We need a lid for the lower end of a gripper's air cylinder. Take the housing's seal face as z = 0, with the cylinder's centre as x = y = 0.

The lid sits in a recess 54 mm long in x, 50 mm wide in y and 6 mm deep, open at both sides. The robot bolts flat against the housing, so nothing may project from the recess. The bore is an oval 48 x 36 mm with round ends. Its piston, 47.86 x 35.86 mm, dips 3.6 mm below the seal face and must stop there, on a 20 mm round foot. Opening air arrives through a 2.5 mm hole at x = -22, y = 15 and has to get under the piston.

Two 4.2 mm switch slots, centred at x = ±3, y = 22.8, must stay open from below. Pressure is up to 8 bar. Quantity: 1,500 a year.

The lid seals, stops the piston and carries air, all within 6 mm. I mill it 5.9 mm thick from 7075-T6 and hard anodise it.

An oval well 3.6 mm deep takes the piston and forms its stop. The well is 0.2 mm larger all round than the bore, so the piston clears it by 0.27 mm. Two 3 mm dowels keep it in line with the bore. A channel 4.2 mm deep runs from the air hole into the well, and the seal groove bulges out to enclose that hole.

Pressure inside the seal lifts the lid with about 1,680 mm² x 0.8 MPa = 1.35 kN, or 340 N for each of four M4 screws. Their low heads sink into pockets 3.1 mm deep, so the outside stays flat. A 14 mm notch in one edge leaves the switch slots open.

The model, in FreeCAD:

```python
"""Cylinder cover. z = 0 is the seal face; the outside lies below it."""

import math
import FreeCAD as App
import Part
from FreeCAD import Vector

DRILL_POINT = 140
LEAD_IN = 0.3
THICK = 50
FRONT = THICK / 2
RECESS_H = 6
RISER_X = 22
RISER_Y = 15
RISER_D = 2.5
BORE_L = 48
BORE_W = 36
BORE_END_X = (BORE_L - BORE_W) / 2
PISTON_LOW = 2.4
COVER_L, COVER_H = 53.9, 5.9
COVER_SCREW_X = 16.5
COVER_SCREW_Y = 21
HEAD_POCKET_W, HEAD_POCKET_DEPTH, M4_CLEAR = 7.4, 3.1, 4.5
NOTCH_W, NOTCH_DEPTH, NOTCH_R = 14, 4.3, 4
WELL_GAP, WELL_DEPTH = 0.2, RECESS_H - PISTON_LOW  # the piston dips into the cover without touching its wall
DOWEL_X = 23.5
DOWEL_Y = -19.5
DOWEL_L = 8
DOWEL_IN = 5
DOWEL_SLIP_D = 3.05
DOWEL_DRILL_D = 2.7
DOWEL_SPARE = 0.6
CHANNEL_DEPTH = 4.2  # leads the air under the piston
SEAL_OFFSET = 1.45
SEAL_EAR_R = 2.8
SEAL_BEND_R = 2.5
SEAL_GROOVE_W, SEAL_GROOVE_DEPTH = 1.3, 0.75


def four(x, y):
    return [(i * x, j * y) for i in (-1, 1) for j in (-1, 1)]


COVER_HOLES = four(COVER_SCREW_X, COVER_SCREW_Y)
DOWEL_HOLES = [(side * DOWEL_X, DOWEL_Y) for side in (-1, 1)]


def hole(*steps):
    """What a stepped hole takes away, down from z = 0; steps are (diameter, depth), and the last ends in the drill's point."""
    radius = steps[0][0] / 2
    corners, top = [(0, 0), (radius + LEAD_IN, 0)], -LEAD_IN
    for d, depth in steps:
        corners += [(d / 2, top), (d / 2, -depth)]
        top = -depth
    corners.append((0, top - d / 2 / math.tan(math.radians(DRILL_POINT / 2))))
    points = [Vector(x, 0, z) for x, z in corners]
    profile = Part.Face(Part.makePolygon(points + points[:1]))
    return profile.revolve(Vector(0, 0, 0), Vector(0, 0, 1), 360)


def slot(start, end, width):
    """A horizontal face with round ends centred on start and end."""
    along = (end - start).normalize() * (width / 2)
    across = Vector(-along.y, along.x, 0)
    return Part.Face(Part.Wire([
        Part.Arc(end - across, end + along, end + across).toShape(),
        Part.LineSegment(end + across, start + across).toShape(),
        Part.Arc(start + across, start - along, start - across).toShape(),
        Part.LineSegment(start - across, end - across).toShape(),
    ]))


def oval(grow=0.0):
    """The cylinder's outline, grown all round."""
    return slot(Vector(-BORE_END_X, 0, 0), Vector(BORE_END_X, 0, 0), BORE_W + 2 * grow)


def air_channel(width):
    """From the left half of the cylinder out to the air hole."""
    return slot(Vector(-BORE_END_X, 0, 0), Vector(-RISER_X, RISER_Y, 0), width)


def seal_line(grow=0.0):
    """What the cover seal's centre line encloses, as deep as the groove: the cylinder, and an ear round the air hole."""
    cylinder, ear = oval(SEAL_OFFSET + grow), air_channel(2 * (SEAL_EAR_R + grow))
    down = Vector(0, 0, -SEAL_GROOVE_DEPTH)
    body = cylinder.extrude(down).fuse(ear.extrude(down)).removeSplitter()
    corners = [
        e for e in body.Edges
        if e.BoundBox.ZLength > SEAL_GROOVE_DEPTH / 2
        and e.CenterOfMass.x < -BORE_END_X - 1
        and e.distToShape(cylinder)[0] < 1e-4
    ]
    return body.makeFillet(SEAL_BEND_R - grow, corners)


cover = Part.makeBox(COVER_L, THICK, COVER_H, Vector(-COVER_L / 2, -THICK / 2, -COVER_H))
cover = cover.makeChamfer(LEAD_IN, [e for e in cover.Edges if e.BoundBox.ZMax < -COVER_H + 0.01])

notch = Part.makeBox(NOTCH_W, 2 * NOTCH_DEPTH, COVER_H, Vector(-NOTCH_W / 2, FRONT - NOTCH_DEPTH, -COVER_H))
notch = notch.makeFillet(NOTCH_R, [e for e in notch.Edges if e.BoundBox.ZLength > COVER_H / 2])
cover = cover.cut(notch)
for x, y in COVER_HOLES:
    cover = cover.cut(Part.makeCylinder(M4_CLEAR / 2, COVER_H, Vector(x, y, -COVER_H)))

depth = DOWEL_L - DOWEL_IN + DOWEL_SPARE
dowel_hole = hole((DOWEL_SLIP_D, depth), (DOWEL_DRILL_D, depth + DOWEL_SPARE))
for x, y in DOWEL_HOLES:
    cover = cover.cut(dowel_hole.translated(Vector(x, y, 0)))

for x, y in COVER_HOLES:
    outer_y = 2 * FRONT * y / COVER_SCREW_Y - y
    pocket = slot(Vector(x, y, -COVER_H), Vector(x, outer_y, -COVER_H), HEAD_POCKET_W)
    cover = cover.cut(pocket.extrude(Vector(0, 0, HEAD_POCKET_DEPTH)))

cover = cover.cut(oval(WELL_GAP).extrude(Vector(0, 0, -WELL_DEPTH)))
cover = cover.cut(air_channel(RISER_D).extrude(Vector(0, 0, -CHANNEL_DEPTH)))
groove = seal_line(SEAL_GROOVE_W / 2).cut(seal_line(-SEAL_GROOVE_W / 2))
cover = cover.cut(groove)

result = cover.removeSplitter()
Part.show(result)
```
